Two of these face each other on each side of a precision slide, four in all, and guide it on crossed rollers. Datum: centre of the roller line; x along it, y towards the rail's back, z towards its seat; mm.
- Rollers: seven, 1.5 diameter × 1.4, alternately crossed at 45°, pitch 3. They drift 3.4 each way along x.
- Their cage is a strip 0.5 thick and 3.75 high, 22 long, with a 1.3 square spine on the roller line. Screws in the rail's ends, M1.6, 2 deep, at y 2.3, must stop it after 4 mm of drift.
- Seat: a shoulder at y 4.25 and a ledge at z 2, with up to 0.2 radius left in their corner. Behind one rail of the four the shoulder stands 0.2 further back, and three M2 set screws at x −12.7, 0, 12.7, z 0 press on the rail's back to take out the play.
- Held by M2 screws through the ledge at x −10, 0, 10, y 2.45, entering 3 mm.
- Worst roller load about 20 N; no play, no rust from alcohol wiping.
- 3,600 a year.

Small rollers on narrow flanks need a hard, true surface that doesn't rust, so the rail is 440C, hardened through to 58 HRC. It is sawn from drawn bar, milled and tapped while soft, then hardened and ground. Grinding in matched sets of four keeps the rails of a slide alike.

The section is 3.9 × 4 mm. Its front face stands 0.35 from the roller line, which leaves 0.1 mm on each side of the cage strip. A 90° vee takes the rollers, and a groove 0.4 wide at its root clears the grinding wheel's tip and the rollers' edges.

The length is 30 mm: half of that less half the cage gives the 4 mm of drift. The M2 threads go right through, and the drilled holes in the ends stop 0.8 mm short of them. A 0.2 chamfer on the back edge clears the seat's corner, so the rail bears on both faces.

CAD program (FreeCAD, mm):

```python
"""Rail. The rollers run on the x axis; the rail lies toward +y and seats on its back and its +z face."""

import math
import FreeCAD as App
import Part
from FreeCAD import Vector

M1_6 = {"d": 1.6, "drill": 1.25, "sink": 1.8}
M2 = {"d": 2, "drill": 1.6, "sink": 2.2}


def both(v):
    return (-v, v)


RAIL_L, RAIL_W, RAIL_H, PAIR_W = 30, 3.9, 4, 8.5
RAIL_BACK = PAIR_W / 2
RAIL_FACE, RAIL_HOLE_Y = RAIL_BACK - RAIL_W, RAIL_BACK - 1.8
RAIL_HOLE_X = (-10, 0, 10)
END_Y = RAIL_FACE + RAIL_W / 2
END_TAP = (2.6, 3.2)  # depths of thread and drill
RAIL_CHAMFER = 0.2  # clears the corner of the seat
ROLLER_D = 1.5
GROOVE_W, GROOVE_Y = 0.4, 1.1  # clears the grinding wheel's tip and the rollers' edges


def drilled(shape, point, direction, d, depth):
    return shape.cut(Part.makeCylinder(d / 2, depth, point, direction))


def countersunk(shape, point, direction, d):
    return shape.cut(Part.makeCone(d / 2, 0, d / 2, point, direction))


def tapped(shape, point, direction, thread, depth, drill_depth=None):
    """Tap a hole from a point of the outer face, in the direction that leads into the part."""
    shape = drilled(shape, point, direction, thread["d"], depth)
    if drill_depth:
        shape = drilled(shape, point, direction, thread["drill"], drill_depth)
    return countersunk(shape, point, direction, thread["sink"])


vee = ROLLER_D / math.sqrt(2)  # from the x axis to the corner of the vee
top, groove = RAIL_H / 2, GROOVE_W / 2
section = [
    (RAIL_FACE, -top),
    (RAIL_BACK, -top),
    (RAIL_BACK, top - RAIL_CHAMFER),
    (RAIL_BACK - RAIL_CHAMFER, top),
    (RAIL_FACE, top),
    (RAIL_FACE, vee - RAIL_FACE),
    (vee - groove, groove),
    (GROOVE_Y, groove),
    (GROOVE_Y, -groove),
    (vee - groove, -groove),
    (RAIL_FACE, RAIL_FACE - vee),
]
points = [Vector(-RAIL_L / 2, y, z) for y, z in section]
rail = Part.Face(Part.makePolygon(points + points[:1])).extrude(Vector(RAIL_L, 0, 0))

for x in RAIL_HOLE_X:
    rail = tapped(rail, Vector(x, RAIL_HOLE_Y, RAIL_H / 2), Vector(0, 0, -1), M2, RAIL_H)
for x in both(RAIL_L / 2):
    rail = tapped(rail, Vector(x, END_Y, 0), Vector(-x, 0, 0), M1_6, *END_TAP)

result = rail
Part.show(result)
```
